This plate joins a reducer's output to one end of a beam carrying 5 t. Measured from the axis and the insulated output face (270 mm across), it meets a collar of 119.8 x 5 mm, twelve M16 screws in 17.8 mm sleeves on a 220 mm circle, and a 16 mm locating bush at 115 mm radius, 285 degrees. A grease nipple on the axis must stay reachable. The beam's shelf, 350 mm wide, is welded on with its top 200 mm below the axis and gussets down to 322 mm; a switch dog on an M8 screw sits at 290 mm. The beam's end begins 98 mm from the output face. The plate carries 28 kN and 8,970 N m, 12,250 at peak. The beam's end slopes 3.4 mrad, reversing each turn, yet the reducer may receive no more than 3 kN m of bending from it. Yearly number: 80.

The plate must be stiff for weight and torque but soft for the beam's slope. Both directions are served by a thin web as wide as the plate. S355 plate, 28 mm thick and 360 wide with a round top, keeps full thickness in a 270 mm hub and in the foot below 185 mm, where shelf and gussets are welded. Everywhere else it is milled from behind to 10 mm, which leaves a web 50 mm long under the hub.

That hinge has 210,000 x 360 x 10³ / (12 x 50) = 1.26e8 N mm/rad, so 3.4 mrad passes 0.43 kN m. In its own plane the web sees (8,970 + 28,000 x 0.185) N m / 216,000 mm³ = 66 MPa. Its roots have R5, because the bending reverses each turn.

The blank is plasma-cut. Back, 120 mm register and web are milled in one set-up after welding and stress relief. A 60 mm centre hole reaches the nipple.

The part in build123d (millimetres):

```python
"""Head faceplate. z = 0 is its front, toward the beam; its back, at z = 28, lies on the output face.
x and y start from the axis, as seen from behind, with y up to the round top."""

import math
from build123d import *

def polar(radius, angle):
    return radius * math.cos(math.radians(angle)), radius * math.sin(math.radians(angle))


def bolt_circle(diameter, count, start=0):
    return [polar(diameter / 2, start + 360 * k / count) for k in range(count)]


TAP_DRILL = {6: 5, 8: 6.8, 10: 8.5, 12: 10.2, 16: 14, 20: 17.5}
DRILL_PAST = 6  # a blind hole is drilled this much deeper than its thread
DOWEL_D = 16
BELOW = (Align.CENTER, Align.CENTER, Align.MAX)
SLEEVE_CLEAR = {12: 14.5, 16: 18.5}
ADAPTER_D = 270
CENTRE_HOLE = 60
FACE_PILOT, FACE_PILOT_L = 120, 5
FACE_SCREWS = bolt_circle(220, 12)
FACE_DOWEL = polar(115, 285)
FACEPLATE_W, FACEPLATE_DROP, FACEPLATE_T = 360, 340, 28
FLEX_WEB_T, FLEX_WEB_L, FLEX_ROOT_R = 10, 50, 5  # the length is that under the hub
FLEX_FOOT_Y = -ADAPTER_D / 2 - FLEX_WEB_L  # the welds of shelf and gussets end below this, on the thick foot
SWITCH_Y = -290
DOG_TAP_DEPTH = 15


def blind_taps(points, size, z, depth):
    """Tapped holes that go down from the face at z, with the tap drill running on below the thread."""
    with BuildPart(mode=Mode.PRIVATE) as tool:
        Cylinder(size / 2, depth, align=BELOW)
        Cylinder(TAP_DRILL[size] / 2, depth + DRILL_PAST, align=BELOW)
    return [Pos(x, y, z) * tool.part for x, y in points]


def make_faceplate():
    with BuildPart() as part:
        with BuildSketch():
            Circle(FACEPLATE_W / 2)
            Rectangle(FACEPLATE_W, FACEPLATE_DROP, align=(Align.CENTER, Align.MAX))
            Circle(CENTRE_HOLE / 2, mode=Mode.SUBTRACT)
        extrude(amount=FACEPLATE_T)
        with Locations((0, 0, FACEPLATE_T)):
            Cylinder(FACE_PILOT / 2, FACE_PILOT_L + 1, align=BELOW, mode=Mode.SUBTRACT)
        chamfer(part.edges().filter_by(GeomType.CIRCLE).filter_by(lambda e: abs(e.radius - FACE_PILOT / 2) < 0.01).sort_by(Axis.Z)[-1], 0.5)
        with Locations(*FACE_SCREWS):
            Hole(SLEEVE_CLEAR[16] / 2)
        with Locations(FACE_DOWEL):
            Hole(DOWEL_D / 2)
    return part.part


with BuildPart() as part:
    add(make_faceplate())
    with BuildSketch(Plane.XY.offset(FLEX_WEB_T)):
        with Locations((0, FLEX_FOOT_Y)):
            Rectangle(2 * FACEPLATE_W, 2 * FACEPLATE_W, align=(Align.CENTER, Align.MIN))
        Circle(ADAPTER_D / 2, mode=Mode.SUBTRACT)
    extrude(amount=FACEPLATE_T, mode=Mode.SUBTRACT)
    web = part.faces().filter_by(Plane.XY).filter_by(lambda face: abs(face.center().Z - FLEX_WEB_T) < 0.01)[0]
    fillet([*web.inner_wires()[0].edges(), web.edges().sort_by(Axis.Y)[0]], FLEX_ROOT_R)
    add(blind_taps([(0, SWITCH_Y)], 8, FACEPLATE_T, DOG_TAP_DEPTH), mode=Mode.SUBTRACT)

result = part.part
```
